At a robot's elbow, the outer arm's lower link turns in a bearing beneath it, and this part joins the two. From the link's underside downward, the bearing (25 x 52 x 23 mm) lies from 8.7 to 31.7 mm, its circlip begins at 6.5 mm and reaches in to 40 mm diameter, and the closed floor of the bearing's cup is at 36 mm; upward, the link has a 25 mm bore 46 mm deep that ends in an M8 thread on the same axis. The pressing tool puts 6.9 kN across the bearing, always from the same side as seen by the link, the inner ring must be free to float along its seat, the bearing is sealed, and 25 are made each year.

The load acts 20 mm below the link, so the bending moment at its face is 6.9 x 20.2 = 139 N m. A 25 mm section with a 9 mm screw hole has a modulus of about 1,500 mm³, which gives 93 MPa. I turn the pin from 42CrMo4.

The shank goes 45 mm into the bore. A 44 mm collar, 5 mm thick, is pulled flat against the link by an M8 screw through the middle and sets the depth. It ends 1.5 mm short of the circlip.

The journal is 24.98 mm, so the inner ring can slide. That is safe because the load does not travel round the ring. It runs to 34 mm, past the bearing and 2 mm short of the cup's floor. The screw head is sunk 13 mm into the end, clear of that floor.

CAD program (OpenSCAD, mm):

```openscad
// Support pin, drawn upside down: z = 0 is the link's underside, and +z points down to the bearing.

$fn = 96;

// M8 screw
CLEARANCE = 9;
COUNTERBORE = 14;

PILOT_PLAY = 0.03;
LEAD_IN = 0.5;
BEARING_BORE = 25;

// the elbow's support pin
PIN_D = 25;
PIN_L = 45;
PIN_COLLAR = 44;
PIN_COLLAR_L = 5;
PIN_TOP = 34;
PIN_JOURNAL = BEARING_BORE - 0.02;  // f6: the inner ring, whose load never turns, floats along it
PIN_SUNK = 13;

shank = PIN_D - PILOT_PLAY;
eps = 0.01;

// Cuts a through hole of the given depth, with its mouth at z = 0.
module counterbore(sunk, depth) {
    translate([0, 0, -sunk])
        cylinder(d = COUNTERBORE, h = sunk + eps);
    translate([0, 0, -depth - eps])
        cylinder(d = CLEARANCE, h = depth + 2 * eps);
}

// The half section, revolved about z, with a lead-in at both ends.
module turned() {
    rotate_extrude()
        polygon([
            [0, -PIN_L],
            [shank / 2 - LEAD_IN, -PIN_L],
            [shank / 2, -PIN_L + LEAD_IN],
            [shank / 2, 0],
            [PIN_COLLAR / 2, 0],
            [PIN_COLLAR / 2, PIN_COLLAR_L],
            [PIN_JOURNAL / 2, PIN_COLLAR_L],
            [PIN_JOURNAL / 2, PIN_TOP - LEAD_IN],
            [PIN_JOURNAL / 2 - LEAD_IN, PIN_TOP],
            [0, PIN_TOP]
        ]);
}

module pin() {
    difference() {
        turned();
        translate([0, 0, PIN_TOP])
            counterbore(PIN_SUNK, PIN_TOP + PIN_L);
    }
}

pin();
```
